A long, thin shaft carries the drive for a robot's tool flange down the forearm, inside a second, hollow shaft. Positions count from its rear end.

- 0 to 6 mm: ball bearing, 8 mm bore.
- 6 to 15.5 mm: a gear with 8 mm bore and a 2 mm key, 8 mm long.
- 339.5 to 353.5 mm: needle bearing for a 10 mm shaft, whose needles run on the shaft itself.
- 688.5 to 693.5 mm: ball bearing, 8 mm bore, which locates the shaft; then a 6 mm spacer.
- From 699.5 mm: a mitre gear with 6 mm bore, fixed by a 2 mm cross pin at 701.7 mm, turned 45° anticlockwise from the key as seen from this end. The shaft may enter it by up to 12 mm.
- The hollow shaft round it has a 12 mm bore.
- 5,100 rpm; 1.4 Nm at peak.
- 500 a year.

Speed matters more than strength here. Even the 6 mm end sees only about 33 MPa at 1.4 Nm, leaving the pin hole aside. But a 10 mm steel shaft held only at its ends, 688 mm apart, would whirl near 2,550 rpm. The needle bearing at the middle is what allows 5,100.

I therefore keep the shaft at 9.99 mm over its whole middle, which leaves 1 mm all round inside the hollow shaft. It winds up by about 0.7° at peak torque.

The needles need a hard track, so the material is 100Cr6, hardened at that place only. Bright bar is turned at both ends and then ground over its length. The ends step down to 8 mm for the bearings and to 6 mm for the mitre gear. The shoulder behind the front bearing locates the shaft. At 707 mm overall, it enters the mitre gear by 7.5 mm.

The part in CadQuery (millimetres):

```python
"""Twist shaft, along Z toward the mitre gear. Its rear end, from which the brief counts, is at Z = 80.5."""

import cadquery as cq

FOREARM = 795
KEY_WIDTH, KEY_SEAT = 2, 1.2  # DIN 6885 key of an 8 shaft, depth of its seat

PLATE_FRONT = 86
TAIL_BEARING = (8, 19, 6)
SHAFT_BEARING = (20, 32, 7)
SHAFT_BEARING_X = -49
NOSE_CLIP_X = SHAFT_BEARING_X + 2 * SHAFT_BEARING[2]

WHEEL_START, WHEEL_END = PLATE_FRONT + 0.5, 96
KEY_SHAFT, KEY_MIDDLE, KEY_LENGTH = 8, 91, 8
WHEEL_CLOCK = 135  # the angle of the wheel's key about Z, in degrees
FRONT_CLOCK = 180  # the same for the mitre gear's pin, so its hole lies 45 degrees from the key

MITRE_BACK = 15
MITRE_PIN = (2, 12.8)  # diameter, distance from the apex
BEVEL_PINION_BACK = -NOSE_CLIP_X
BEVEL_PINION_BORE = (16, 14)  # diameter, depth from the back

NOSE_BEARING = (8, 16, 5)
NOSE_SPACER_Z = FOREARM - BEVEL_PINION_BACK + BEVEL_PINION_BORE[1]
NOSE_BEARING_Z = NOSE_SPACER_Z - NOSE_BEARING[2]

START = WHEEL_START - TAIL_BEARING[2]
SHOULDER = FOREARM - MITRE_BACK
END = FOREARM - 7.5
SEAT_R, BODY_R, TIP_R = 8.005 / 2, 9.99 / 2, 5.99 / 2
EDGE = 0.2

# turned shape, with its outer corners broken
shaft = (
    cq.Workplane("XZ")
    .polyline([
        (0, START),
        (SEAT_R - EDGE, START),
        (SEAT_R, START + EDGE),
        (SEAT_R, WHEEL_END),
        (BODY_R - EDGE, WHEEL_END),
        (BODY_R, WHEEL_END + EDGE),
        (BODY_R, NOSE_BEARING_Z - EDGE),
        (BODY_R - EDGE, NOSE_BEARING_Z),
        (SEAT_R, NOSE_BEARING_Z),
        (SEAT_R, SHOULDER - EDGE),
        (SEAT_R - EDGE, SHOULDER),
        (TIP_R, SHOULDER),
        (TIP_R, END - EDGE),
        (TIP_R - EDGE, END),
        (0, END),
    ])
    .close()
    .revolve(360, (0, 0), (0, 1))
)

# key seat on the +X side
key_floor = cq.Plane(
    origin=(KEY_SHAFT / 2 - KEY_SEAT, 0, KEY_MIDDLE), xDir=(0, 0, 1), normal=(1, 0, 0)
)
key_seat = cq.Workplane(key_floor).slot2D(KEY_LENGTH, KEY_WIDTH).extrude(KEY_SEAT)

# cross hole for the mitre gear's pin
pin_hole = (
    cq.Workplane("YZ", origin=(0, 0, FOREARM - MITRE_PIN[1]))
    .circle(MITRE_PIN[0] / 2)
    .extrude(4, both=True)
    .rotate((0, 0, 0), (0, 0, 1), FRONT_CLOCK - WHEEL_CLOCK)
)

result = shaft.cut(key_seat).cut(pin_hole)
```
